One leg, used in four places on a small vibrating toy: front and middle, left and right. That makes 1,200,000 a year.

Take as datum the point where the upright root's centreline meets the level thigh's. The body has a 0.65 mm hole for the root from 1.55 to 5.4 mm above it, where a solar panel closes the top; the root is to be a press fit. The thigh leaves through a slot for 0.7 mm wire, its corner rounded for a centreline bend of 1.4 mm, and is free from 1.5 mm out.

In front, the toe must meet the table 13.8 mm out and 10.6 mm down. In the middle the table is about 12.9 mm down, and the foot may hang clear.

Running puts about 0.1 N on a foot. After a 1 N push at the toe, in the post, the leg must spring back.

The 1 N push decides the material. It acts up to 16 mm from the body, and 0.7 mm wire has a section modulus of 0.0337 mm³, so the stress is about 475 MPa. Soft stainless would stay bent; hard 301 spring wire comes back.

A wire former bends it from the coil and cuts it off. All bends lie in one plane and share one radius, 1.4 mm on the centreline. That is 1.05 mm inside, or 1.5 times the wire. Being flat, the leg serves both sides of the toy: it is only turned about its root.

The root is 5.2 mm tall. That puts about 3.6 mm in the tight hole and stops 0.2 mm short of the panel. A level thigh of 9.8 mm, a shank of 10.3 mm at 83 degrees and a foot of 2.7 mm bring the toe to its point on the table. Both cut ends have a 0.1 mm chamfer, which helps the root in.

CAD program (FreeCAD, mm):

```python
"""Short leg."""

import math
import FreeCAD as App
import Part
from FreeCAD import Vector

WIRE_D = 0.7
WIRE_CHAMFER = 0.1
BEND_R = 1.4
ROOT_L = 5.2  # the upright end runs through the boss to just under the panel
SHORT_LEG = (9.8, 10.3, 83, 2.7)


def polar(length, angle):
    return Vector(length * math.cos(math.radians(angle)), 0, length * math.sin(math.radians(angle)))


def leg_corners(thigh, shank, slope, foot):
    """Root, hip, knee, ankle and toe, in the leg's own plane."""
    knee = Vector(thigh, 0, 0)
    ankle = knee + polar(shank, -slope)
    return [Vector(0, 0, ROOT_L), Vector(0, 0, 0), knee, ankle, ankle + Vector(foot, 0, 0)]


def bent_wire(points, radius):
    """A polyline with its inner corners rounded."""
    edges = []
    start = points[0]
    for before, corner, after in zip(points, points[1:], points[2:]):
        a = (before - corner).normalize()
        b = (after - corner).normalize()
        half = a.getAngle(b) / 2
        setback = radius / math.tan(half)
        bend_start = corner + a * setback
        bend_end = corner + b * setback
        bend_mid = corner + (a + b).normalize() * (radius / math.sin(half) - radius)
        edges.append(Part.LineSegment(start, bend_start).toShape())
        edges.append(Part.Arc(bend_start, bend_mid, bend_end).toShape())
        start = bend_end
    edges.append(Part.LineSegment(start, points[-1]).toShape())
    return Part.Wire(edges)


sizes = SHORT_LEG

path = bent_wire(leg_corners(*sizes), BEND_R)
profile = Part.Wire([Part.Circle(Vector(0, 0, ROOT_L), Vector(0, 0, 1), WIRE_D / 2).toShape()])
leg = path.makePipeShell([profile], True, False)

end_edges = [e for f in leg.Faces if isinstance(f.Surface, Part.Plane) for e in f.Edges]
leg = leg.makeChamfer(WIRE_CHAMFER, end_edges)

result = leg
Part.show(result)
```
